- Top sheet of the removable canopy on an outdoor charger; it takes rain and sun. Datum: cabinet centre, heights from the ground.
- It rests on four steel posts, 35 mm in diameter, at 380 mm to each side and 240 mm to front and back. Their tops are at 1998 mm. M16 bolts with 32 mm sealing washers hold it; lifting eyes take their place for the crane.
- Sloping soffits close the canopy below. They end in upright flanges that rise to 1978 mm. These form an octagon 1016 mm across, matching a 1020 mm square with 105 mm cut off each corner.
- Two ribs cross underneath, 3 mm outside the posts.
- The canopy's seal pushes up with an estimated 490 N per bolt (3.27 m x 12 mm x 50 kPa / 4).
- An antenna with an M12 stem stands 120 mm in front of centre.
- The cabinet may be 1150 mm square at most.
- No press dies for large panels. 500 a year.

Without a press die the roof has to be a folded tray: 2 mm galvanised sheet, laser cut, with eight straight sides turned down on the press brake. The corner gaps are welded and ground before powder coating.

- **Outline:** 1020 mm across with 105 mm corners, so the rim fits over the soffits' flanges and stays well inside 1150 mm.
- **Rim:** 37 mm deep. It stiffens the edge of a large flat sheet and laps the soffits' flanges by 15 mm, which hides and backs the seam.
- **Bolt holes:** 17 mm for M16. The sheet is clamped between washer and post, so a lifting eye pulls on the post and not on the roof.
- **Thickness:** the ribs begin 4.5 mm from the washers' edges. From the ribs to the bolts, the seal's push therefore crosses only a few millimetres of sheet, and 2 mm is enough there.
- **Antenna:** a 12.3 mm hole puts it outside, since the steel would screen it.

CAD program (CadQuery, mm):

```python
"""Roof, drawn upside down about the cabinet's centre: z = 0 is its outer face, 2000 mm above the ground, z points down, and the front is at -y."""

import math
import cadquery as cq

SHEET = 2
CANOPY_W = 1020
CANOPY_CUT = 105
CANOPY_RIM = 37
EYE_X = 380
EYE_Y = 240
ANTENNA_Y = -120


def octagon(width, cut, inset=0):
    """A square with cut corners, counter-clockwise from the front left."""
    a, b = width / 2 - inset, width / 2 - cut - inset * math.tan(math.pi / 8)
    return [(-b, -a), (b, -a), (a, -b), (a, b), (b, a), (-b, a), (-a, b), (-a, -b)]


base = octagon(CANOPY_W, CANOPY_CUT, 2 * SHEET)
rim = octagon(CANOPY_W, CANOPY_CUT, SHEET + 0.2)

roof = (
    cq.Workplane("XY")
    .polyline(base)
    .close()
    .pushPoints([(0, ANTENNA_Y)])
    .circle(12.3 / 2)
    .rarray(2 * EYE_X, 2 * EYE_Y, 2, 2)
    .circle(17 / 2)
    .extrude(SHEET)
)

# sides folded up at an inside radius of SHEET
r_in, r_out = SHEET, 2 * SHEET
s = math.sqrt(0.5)
for k in range(8):
    start, end = cq.Vector(*base[k]), cq.Vector(*base[(k + 1) % 8])
    way = (end - start).normalized()
    a, b = start + way * (SHEET / 4), end - way * (SHEET / 4)
    length = (b - a).Length
    across = cq.Plane(origin=b, xDir=cq.Vector(way.y, -way.x, 0), normal=way * -1)
    fold = (
        cq.Workplane(across)
        .moveTo(0, 0)
        .threePointArc((r_out * s, r_out - r_out * s), (r_out, r_out))
        .lineTo(r_out, CANOPY_RIM)
        .lineTo(SHEET, CANOPY_RIM)
        .lineTo(SHEET, r_out)
        .threePointArc((r_in * s, r_out - r_in * s), (0, SHEET))
        .close()
        .extrude(length)
    )
    # neighbouring sides close up above the corner's relief
    lap = (cq.Vector(*rim[(k + 1) % 8]) - b).dot(way)
    wall = (
        cq.Workplane(across)
        .workplane(offset=-lap)
        .moveTo(SHEET, 3 * SHEET)
        .lineTo(2 * SHEET, 3 * SHEET)
        .lineTo(2 * SHEET, CANOPY_RIM)
        .lineTo(SHEET, CANOPY_RIM)
        .close()
        .extrude(length + 2 * lap)
    )
    roof = roof.union(fold).union(wall)

result = roof
```
